Please design the plate that fixes a door lever to the door, hidden under a round cover. One design must serve levers of either hand. Datum: door face z = 0, spindle axis at the centre, y up.

- Two M4 DIN 965 bolts at r 19, at 0° and 180°, and three 3.5 mm wood screws.
- Bush: Ø17.8 from z 8.9 to 13, its Ø20.2 flange resting on top.
- Spiral spring within Ø27.8, z 5.1 to 8.9. Its 1.1 mm leg runs upright at x = 3 or -3, from y 15.4 to 18.4.
- Stop plate Ø30, z 3.1 to 5.1. Its two ears reach r 21.2 and swing within 191–259° and 281–349°, pressing the ends with 540 N each.
- Trim ring: rests at z 10.4, outside Ø28.4; its Ø20.6 bore surrounds the centre up to z 13.
- Cover: M48 x 1 internal thread from z 1.3.

A 300 N pull on the lever, 50 mm off axis, ends here. Indoors; 200,000 a year.

So many seats at different heights call for a casting, and at this volume that means die-cast zinc. Everything opens toward the door or the front, mostly with 1.5° of draft, so the die needs no slides. Only the M48 x 1 rim and the 17.8 mm bush seat are turned, in one chucking, which keeps lever and cover concentric.

From the door side, the stop plate's seat is 5.1 mm deep, with two 68° pockets whose flanks are the stops. The spring's room goes on to z 8.9 and leaves 1.5 mm under the turret. At the top a lug has a slot of about 1.4 mm on each side, so either hand of spring finds its anchor. A block on the deck, up to z 9.9, gives these slots their depth.

The deck is 7 mm high and the bolt heads lie 0.2 mm under it. The 30 mm turret lifts the trim ring to z 10.4, clear of them. Pockets 2 mm deep between the upper bosses save metal.

The model, in CadQuery:

```python
"""Base."""

import math

import cadquery as cq

DRAFT = 1.5
COVER_H = 13
THREAD_D, THREAD_PITCH = 48, 1  # M48 x 1 between cover and base
DECK_Z, THREAD_Z = 7, 4.5
TURRET_D, TURRET_Z, HUB_D, SEAT_D = 30, 10.4, 20.2, 17.8  # the ring stands on the turret, well above the screw heads
POCKET_D, POCKET_Z, BOSS_D = 43.6, 2, 6.8
HOLE_R, HOLE_D = 19, 4.3  # at the latch's 38 mm centres
HOLE_ANGLES = (0, 180, 30, 150, 270)  # for two M4 bolts and three 3.5 mm wood screws
SINK_D, SINK_RECESS = 7.8, 0.5  # a DIN 965 M4 head, 7.5 x 2.2, lies 0.2 under the deck
LUG_W, WINDOW_W, WINDOW_D = 4.5, 17, 38.6  # the lug ends at the rim of the stop plate, which turns past it
ROOM_D = 28  # the spring's room
ANCHOR_W, ANCHOR_R, ANCHOR_Z = 11, 20, 9.9  # block behind the lug, with a slot for the spring's leg on each side
EAR_POCKETS = ((191, 259), (281, 349))  # degrees: the stop plate's ears swing in these, and their flanks are the stops
SPIGOT_END = 0.4
GROOVE_LAND = 1.2
CLIP_T = 1
WASHER_H = 0.5
PLATE_D, PLATE_T = 30, 2
CLIP_Z = SPIGOT_END + GROOVE_LAND
PLATE_Z = CLIP_Z + CLIP_T + WASHER_H
LEDGE_Z = PLATE_Z + PLATE_T
WIRE_W = 3.5
WIRE_SLOT = 1.4  # for the spring's leg
ROOM_Z = LEDGE_Z + WIRE_W + 0.3


def lean(depth):
    """How far a drafted wall leans over this depth."""
    return depth * math.tan(math.radians(DRAFT))


def polar(radius, angle):
    """The point at this radius and angle about Z."""
    return radius * math.cos(math.radians(angle)), radius * math.sin(math.radians(angle))


def at_holes(tool):
    """Copies of a tool, made at angle 0, for all the fixing holes."""
    return [tool.rotate((0, 0, 0), (0, 0, 1), angle) for angle in HOLE_ANGLES]


rim, edge = THREAD_D / 2, THREAD_PITCH * 0.6
body = (
    cq.Workplane("XZ")
    .polyline([
        (0, 0), (rim - edge, 0), (rim, edge), (rim, THREAD_Z), (rim - edge, THREAD_Z + edge), (rim - edge, DECK_Z),
        (TURRET_D / 2, DECK_Z), (TURRET_D / 2 - lean(TURRET_Z - DECK_Z), TURRET_Z),
        (HUB_D / 2 + lean(COVER_H - TURRET_Z), TURRET_Z), (HUB_D / 2, COVER_H), (0, COVER_H),
    ])
    .close()
    .revolve(360, (0, 0, 0), (0, 1, 0))
    .edges("%CIRCLE")
    .edges(cq.selectors.RadiusNthSelector(1))  # the foot of the hub
    .fillet(1)
)

# shallow pockets between the upper bosses
pockets = (
    cq.Workplane("XY")
    .moveTo(POCKET_D / 2, 0)
    .threePointArc((0, POCKET_D / 2), (-POCKET_D / 2, 0))
    .close()
    .extrude(POCKET_Z)
)
for boss in at_holes(cq.Workplane("XY").center(HOLE_R, 0).circle(BOSS_D / 2).extrude(POCKET_Z)):
    pockets = pockets.cut(boss)
pockets = (
    pockets.edges("|Z")
    .filter(lambda e: math.hypot(e.Center().x, e.Center().y) > POCKET_D / 2 - 0.01)
    .fillet(0.8)
    .faces(">Z")
    .edges()
    .fillet(0.5)
)
body = body.cut(pockets)

# the lug, with a window on each side and the anchor block behind it
window_y = math.sqrt((WINDOW_D / 2) ** 2 - (WINDOW_W / 2) ** 2)
window = (
    cq.Workplane("XY")
    .moveTo(-WINDOW_W / 2, 0)
    .lineTo(WINDOW_W / 2, 0)
    .lineTo(WINDOW_W / 2, window_y)
    .threePointArc((0, WINDOW_D / 2), (-WINDOW_W / 2, window_y))
    .close()
    .extrude(DECK_Z, taper=DRAFT)
)
lug_top = LUG_W / 2 + lean(DECK_Z)
lug = (
    cq.Workplane("XZ", origin=(0, ROOM_D / 2, 0))
    .polyline([(-LUG_W / 2, 0), (LUG_W / 2, 0), (lug_top, DECK_Z), (-lug_top, DECK_Z)])
    .close()
    .extrude(-((POCKET_D - ROOM_D) / 2 + 0.5))
)
body = body.cut(window).union(lug)

anchor_l = ANCHOR_R - HUB_D / 2 - 2
anchor = cq.Sketch().rect(ANCHOR_W, anchor_l).vertices().fillet(1)
anchor_plane = cq.Workplane("XY", origin=(0, ANCHOR_R - anchor_l / 2, DECK_Z))
lower = anchor_plane.placeSketch(anchor).extrude(DECK_Z - LEDGE_Z, taper=DRAFT).mirror("XY", (0, 0, DECK_Z))
upper = anchor_plane.placeSketch(anchor).extrude(ANCHOR_Z - DECK_Z, taper=DRAFT)
body = body.union(lower).union(upper)

# the seat of the stop plate with the pockets of its ears
seat_r, ear_r = PLATE_D / 2 + 0.35, POCKET_D / 2
seat = cq.Sketch()
last = EAR_POCKETS[-1][1] - 360
for start, end in EAR_POCKETS:
    seat = (
        seat.arc((0, 0), seat_r, last, start - last)
        .segment(polar(seat_r, start), polar(ear_r, start))
        .arc((0, 0), ear_r, start, end - start)
        .segment(polar(ear_r, end), polar(seat_r, end))
    )
    last = end
seat = seat.assemble().vertices().fillet(0.8)
body = body.cut(cq.Workplane("XY").placeSketch(seat).extrude(LEDGE_Z, taper=DRAFT))

# the spring's room, with the slots for the leg of either hand
slot_x, slot_y = LUG_W / 2 + lean(ROOM_Z) + WIRE_SLOT, ANCHOR_R - 1.1
lug_x, lug_y = LUG_W / 2 + lean(LEDGE_Z), PLATE_D / 2
room_y = math.sqrt((ROOM_D / 2) ** 2 - slot_x ** 2)
room = (
    cq.Sketch()
    .arc((-slot_x, room_y), (0, -ROOM_D / 2), (slot_x, room_y))
    .segment((slot_x, slot_y))
    .segment((lug_x, slot_y))
    .segment((lug_x, lug_y))
    .segment((-lug_x, lug_y))
    .segment((-lug_x, slot_y))
    .segment((-slot_x, slot_y))
    .close()
    .assemble()
    .vertices()
    .fillet(0.3)
)
body = body.cut(
    cq.Workplane("XY", origin=(0, 0, LEDGE_Z)).placeSketch(room).extrude(ROOM_Z - LEDGE_Z, taper=DRAFT)
)

# cored fixing holes, recessed and countersunk from the front, and the seat of the bush
core = (
    cq.Workplane("XZ", origin=(HOLE_R, 0, 0))
    .polyline([(0, 0), (HOLE_D / 2 + lean(DECK_Z), 0), (HOLE_D / 2, DECK_Z), (0, DECK_Z)])
    .close()
    .revolve(360, (0, 0, 0), (0, 1, 0))
)
sink_z = DECK_Z - SINK_RECESS
sink = (
    cq.Workplane("XZ", origin=(HOLE_R, 0, 0))
    .polyline([(0, sink_z - SINK_D / 2), (SINK_D / 2, sink_z), (SINK_D / 2, DECK_Z), (0, DECK_Z)])
    .close()
    .revolve(360, (0, 0, 0), (0, 1, 0))
)
for tool in at_holes(core) + at_holes(sink):
    body = body.cut(tool)
body = body.cut(cq.Workplane("XY").circle(SEAT_D / 2).extrude(COVER_H))

result = body
```
